A spinning lidar looks out just above a robot's roof, and its bare head needs a cover that turns with it at 10 turns a second. The head is a cylinder of 59.6 mm diameter and 22 mm height. Measured from its lower face, the roof's top lies at 9 mm, with a round hole of 72 mm about the head, and laser and lens look out at 16 mm, 38° to either side of straight ahead. A dark curved window, 2 mm thick, 14 mm high and 100° long, with a 66 mm outside diameter, goes in front of them from 7 to 21 mm. It has an open 7 mm hole before each of the two, as a curved pane would bend their beams. The roof shell must lift off over the cover without the cover being removed. Indoor use, 60 a year.

What turns must stay light and must pass the roof's hole. The cover is a thin cap printed in PA12 and painted white; at 60 a year no mould pays.

Its bore is 60 mm, which slips over the head with 0.2 mm all round and has a small lead-in; the head's top meets the cap's 2 mm roof, and glue holds it. The wall is 3 mm, so the body is 66 mm across and runs 3 mm clear of the hole. The top rim is 69 mm, still less than 72 mm, so the shell lifts off over it.

The window lies flush in a recess 2.15 mm deep, which leaves 0.15 mm for glue. Behind it the wall is open over 92°, so a ledge of about 2 mm remains at each end, 2 mm below and 1 mm above. At 10 turns a second the 2 g window pulls outwards with only about 0.2 N, so this ledge is enough to bond it.

The part in OpenSCAD (millimetres):

```openscad
// Lidar turret. z = 0 is its lower edge, 1 mm above the lower face of the lidar's head; it looks along +x. TURRET_Z and WINDOW_Z are heights above the floor.

$fn = 192;

GLUE = 0.15; // bond line behind and round the window
TURRET_D = 66;
TURRET_CAP_D = 69;
TURRET_Z = [280, 303];
TURRET_CAP = 2;
TURRET_WALL = 3;
WINDOW_Z = [286, 300];
WINDOW_ARC = 100;
WINDOW_T = 2;
LEAD = 0.5;

// The solid of an outline of [diameter, z] about the z axis.
module turned(profile) {
    rotate_extrude()
        polygon([for (p = profile) [p[0] / 2, p[1]]]);
}

// A part of a ring, with its middle on +x.
module sector(d, width, arc, z0, z1) {
    rotate([0, 0, -arc / 2])
        rotate_extrude(angle = arc)
            translate([d / 2 - width, z0])
                square([width, z1 - z0]);
}

high = TURRET_Z[1] - TURRET_Z[0];
inside = TURRET_D - 2 * TURRET_WALL;
z0 = WINDOW_Z[0] - TURRET_Z[0];
z1 = WINDOW_Z[1] - TURRET_Z[0];

difference() {
    turned([
        [0, high], [TURRET_CAP_D - 2, high], [TURRET_CAP_D, high - 1],
        [TURRET_CAP_D, high - TURRET_CAP], [TURRET_D, high - TURRET_CAP],
        [TURRET_D, 0], [inside + 1, 0], [inside, LEAD],
        [inside, high - TURRET_CAP], [0, high - TURRET_CAP]
    ]);
    sector(TURRET_D + 1, WINDOW_T + 0.5 + GLUE, WINDOW_ARC + 0.6, z0 - GLUE, z1 + GLUE);
    sector(TURRET_D, 2 * TURRET_WALL, WINDOW_ARC - 8, z0 + 2, z1 - 1);
}
```
